An encoder body, 45 in diameter, rides on a motor's shaft. It must not turn, yet it has to follow about 0.1 mm of axial shaft growth and some length tolerance without loading its small bearings. This part ties it to the motor. The body's front face offers a 37 mm land with M2 threads at (±14.5, ±7); an 18.1 mm circlip turns in its centre, and an LED in a 4 mm hole sits 14.5 below the axis. The motor offers two posts with M3 threads, 30.5 left and right of the axis, with their faces 7.0 behind the body's front face and flat out to 35.5. During setting, the body must turn 12° each way before it is locked. It runs at up to 111 °C, and 10,000 are needed yearly.

Stiff round the shaft and soft along it means a wide, thin strip. I use 301 spring steel, 0.2 thick and 22 wide, blanked and pierced in one die and then formed. At half its width, 11, it stays 1.5 clear of the LED's hole.

The strip lies across the body's front face. Both ends bend rearwards, 1.2 outside the body, and bend out again as tabs on the posts. Axial movement bends the flat parts at both ends of each leg, at an estimated 110 N/mm, so 0.1 mm costs about 11 N; this is to be tested. The inner bend radius is 1.2, six times the thickness.

Each tab has a curved slot, 3.4 wide, that allows 12° each way about the M3 screw. The tab ends are round about the shaft at a radius of 34, so they stay on the posts' flat faces while turning. A 19.4 hole clears the circlip by 0.65.

CAD program (FreeCAD, mm):

```python
"""Encoder tether. Stiff round the shaft and soft along it. Its slots let the encoder turn to set the commutation.

z runs along the shaft, toward the rear, and y up. z = 0 is the strip's front side, so the body's front face is at z = 0.2.
"""

import math
import FreeCAD as App
import Part
from FreeCAD import Vector

CLEAR = {2: 2.2, 3: 3.4, 4: 4.5}
BELL_AT = 139
POST_H = 14
TETHER_POST = 30.5
ENCODER_AT = 146
TETHER_T, TETHER_W, TETHER_BEND, TETHER_KNEE, TETHER_TIP, TETHER_HOLE = 0.2, 22, 1.2, 23.7, 34, 19.4
TETHER_SCREWS, TETHER_SWING, TETHER_CORNER = (29, 14), 12, 1
TETHER_RISE = BELL_AT + POST_H - ENCODER_AT + TETHER_T


def both_sides(half):
    return [*half, *[(-p[0], *p[1:]) for p in reversed(half)]]


def rounded(points, y):
    """A face of square (x, z, radius) corners, across the y axis."""
    corners = [Vector(p[0], y, p[1]) for p in points]
    bends = []
    for i, corner in enumerate(corners):
        radius = points[i][2]
        before = (corners[i - 1] - corner).normalize()
        after = (corners[(i + 1) % len(corners)] - corner).normalize()
        middle = corner + (before + after) * (radius * (1 - math.sqrt(0.5)))
        bends.append((corner + before * radius, middle, corner + after * radius))
    edges = []
    for i, (start, middle, end) in enumerate(bends):
        edges.append(Part.LineSegment(bends[i - 1][2], start).toShape())
        if points[i][2]:
            edges.append(Part.Arc(start, middle, end).toShape())
    return Part.Face(Part.Wire(edges))


TETHER_HOLES = both_sides([(TETHER_SCREWS[0] / 2, -TETHER_SCREWS[1] / 2), (TETHER_SCREWS[0] / 2, TETHER_SCREWS[1] / 2)])


def tether_outline(height):
    """Its ends are round about the shaft, and turn within the spot faces of the posts. In the flat they lie further out."""
    x, y = math.sqrt(TETHER_TIP**2 - (TETHER_W / 2) ** 2), TETHER_W / 2
    edges = []
    for side in (1, -1):
        corner = Vector(side * x, side * y, 0)
        edges.append(Part.Arc(Vector(side * x, -side * y, 0), Vector(side * TETHER_TIP, 0, 0), corner).toShape())
        edges.append(Part.LineSegment(corner, Vector(-side * x, side * y, 0)).toShape())
    outline = Part.Face(Part.Wire(edges)).extrude(Vector(0, 0, height))
    return outline.makeFillet(TETHER_CORNER, [e for e in outline.Edges if e.BoundBox.ZLength > height / 2])


def slot_arc(middle, swing, width, height):
    """A slot along an arc about the shaft, with round ends."""
    def at(radius, angle):
        a = math.radians(angle)
        return Vector(radius * math.cos(a), radius * math.sin(a), 0)

    first, last = middle - swing, middle + swing
    inner, outer = TETHER_POST - width / 2, TETHER_POST + width / 2
    first_tip = at(TETHER_POST, first) + at(width / 2, first - 90)
    last_tip = at(TETHER_POST, last) + at(width / 2, last + 90)
    edges = [
        Part.Arc(at(outer, first), at(outer, middle), at(outer, last)).toShape(),
        Part.Arc(at(outer, last), last_tip, at(inner, last)).toShape(),
        Part.Arc(at(inner, last), at(inner, middle), at(inner, first)).toShape(),
        Part.Arc(at(inner, first), first_tip, at(outer, first)).toShape(),
    ]
    return Part.Face(Part.Wire(edges)).extrude(Vector(0, 0, height))


t, r = TETHER_T, TETHER_BEND
half = [(TETHER_KNEE + t, 0, r + t), (TETHER_KNEE + t, TETHER_RISE, r), (TETHER_TIP + 1, TETHER_RISE, 0), (TETHER_TIP + 1, TETHER_RISE + t, 0), (TETHER_KNEE, TETHER_RISE + t, r + t), (TETHER_KNEE, t, r)]
strip = rounded(both_sides(half), -TETHER_W).extrude(Vector(0, 2 * TETHER_W, 0))
tether = strip.common(tether_outline(TETHER_RISE + t))

holes = [Part.makeCylinder(TETHER_HOLE / 2, TETHER_RISE + t)]
for x, y in TETHER_HOLES:
    holes.append(Part.makeCylinder(CLEAR[2] / 2, TETHER_RISE + t, Vector(x, y, 0)))
for middle in (0, 180):
    holes.append(slot_arc(middle, TETHER_SWING, CLEAR[3], TETHER_RISE + t))
for hole in holes:
    tether = tether.cut(hole)

result = tether
Part.show(result)
```
